Please design the middle door of a vehicle's control cabinet. It carries the operator's lamps and buttons.

All positions are from the centre of the opening, 676 mm wide and 513 mm high, and from the door's front plane.
- Hinge pins: 6 mm, upright, 324 mm to the left and 10 mm deep, entering from above and below. The door opens past 90°.
- Seal: foam, 10 mm thick, on a steel lip; its front lies 15 mm deep, in a band 2 to 14 mm inside the opening's edge, and should be pressed in by about 3 mm.
- Two latches: 22 mm barrels 295 mm to the right, at heights +132 and −168, each with a 6 mm locating pip 42 mm above.
- Twelve 22 mm devices: two rows at heights 184.5 and 119.5, six in each, from −162 at 70 mm pitch.

Indoor dust; hand forces only. 60 a year.

A shallow pan folded from 1.5 mm DC01 is stiff enough for hand forces, and its edges do the sealing. They are 18 mm deep, so they press 3 mm into the seal. The bends end 3.8 mm before each corner. Edges that ended there too would leave slots 3.2 mm wide, which let dust in past the seal. Behind the bends, each edge therefore runs on by 2.2 mm at both ends, until it all but touches its neighbour. The corners are welded shut, with the 3 mm holes between the bends, and dressed flush with edges and bends.

The pan is 668 × 507 mm, which leaves 4 mm at the sides and 3 mm above and below. On the hinge side the front corner has to swing past the opening's edge, 14 mm from the pin. A sharp corner would reach 14.1 mm and touch. The bend's 3 mm outside radius brings it down to 12.9 mm, so it clears by 1.1 mm.

The back of that edge lies 10 mm beside the pin and 8 mm behind it, so it swings on a radius of 12.8 mm and reaches 22.8 mm deep. It stays 2.2 mm off the steel lip, but at each opening it squeezes the hinge side's foam by up to 7.8 mm of its 10 mm. That strip will wear first: it needs a soft foam that recovers from such a squeeze, and the pan's cut edge must be deburred.

The hinge pins pass through 6.2 mm holes in the top and bottom edges. Latches and devices share the standard 22.3 mm panel hole, and each latch has a 6.3 mm hole for its pip. All of the holes are cut with the blank, before folding, so at 60 a year no punch is needed.

The model, in FreeCAD:

```python
"""Centre door."""

import FreeCAD as App
import Part
from FreeCAD import Vector

Y = Vector(0, 1, 0)
Z = Vector(0, 0, 1)
SIDES = (1, -1)  # right, left
PANEL_HOLE = 22.3
FRAME_Z = 175
BEAM = (80, 80, 6, 9)
BEAM_TOP = FRAME_Z + BEAM[1]
CABINET_W = 1450
CABINET_H = 545
CABINET_Z = BEAM_TOP + CABINET_H / 2
BORDER, MULLION_X, MULLION_W = 16, 351.5, 27
DOOR_T, DOOR_DEPTH, DOOR_GAP, SILL_GAP = 1.5, 18, 4, 3
OPENING_H = CABINET_H - 2 * BORDER
CENTRE_OPENING, SIDE_OPENING = 2 * MULLION_X - MULLION_W, CABINET_W / 2 - BORDER - MULLION_X - MULLION_W / 2
SIDE_DOOR_X = CABINET_W / 2 - BORDER - SIDE_OPENING / 2
DOOR_H = OPENING_H - 2 * SILL_GAP
PIVOT = 10
PIVOT_D = 6
DOORS = {"Left door": (-SIDE_DOOR_X, SIDE_OPENING, -1), "Centre door": (0, CENTRE_OPENING, -1), "Right door": (SIDE_DOOR_X, SIDE_OPENING, 1)}  # middle, opening, hinge side
LATCH_DROP = 18
LATCH_PIP = 42
LATCH_XS = (-405, 295, 405)
LATCH_ZS = (-150, 150)
CONTROL_XS, CONTROL_ZS = [-162 + 70 * k for k in range(6)], (712, 647)


def holes(shape, starts, way, d, depth):
    return shape.cut([Part.makeCylinder(d / 2, depth, Vector(*start), way) for start in starts])


def pan_block(w, h, front, r):
    """A block that ends at the pan's back, with its four front edges rounded."""
    body = Part.makeBox(2 * w, DOOR_DEPTH - front, 2 * h, Vector(-w, front, -h))
    return body.makeFillet(r, [e for e in body.Edges if abs(e.CenterOfMass.y - front) < 1e-4])


def door_pan(name):
    middle, opening, side = DOORS[name]
    t, w, h, k = DOOR_T, opening / 2 - DOOR_GAP, DOOR_H / 2, list(DOORS).index(name)
    # The folded sheet and its welded corners, dressed flush, are drawn as one; the bends' inside radius is t
    pan = pan_block(w, h, 0, 2 * t).cut(pan_block(w - t, h - t, t, t))
    for s in SIDES:
        pan = holes(pan, [(side * (w - PIVOT), PIVOT, s * h)], Z * -s, PIVOT_D + 0.2, t)
    pan = holes(pan, [(LATCH_XS[k] - middle, 0, z - LATCH_DROP) for z in LATCH_ZS], Y, PANEL_HOLE, t)
    return holes(pan, [(LATCH_XS[k] - middle, 0, z - LATCH_DROP + LATCH_PIP) for z in LATCH_ZS], Y, 6.3, t)


door = door_pan("Centre door")
door = holes(door, [(x, 0, z - CABINET_Z) for z in CONTROL_ZS for x in CONTROL_XS], Y, PANEL_HOLE, DOOR_T)

result = door
Part.show(result)
```
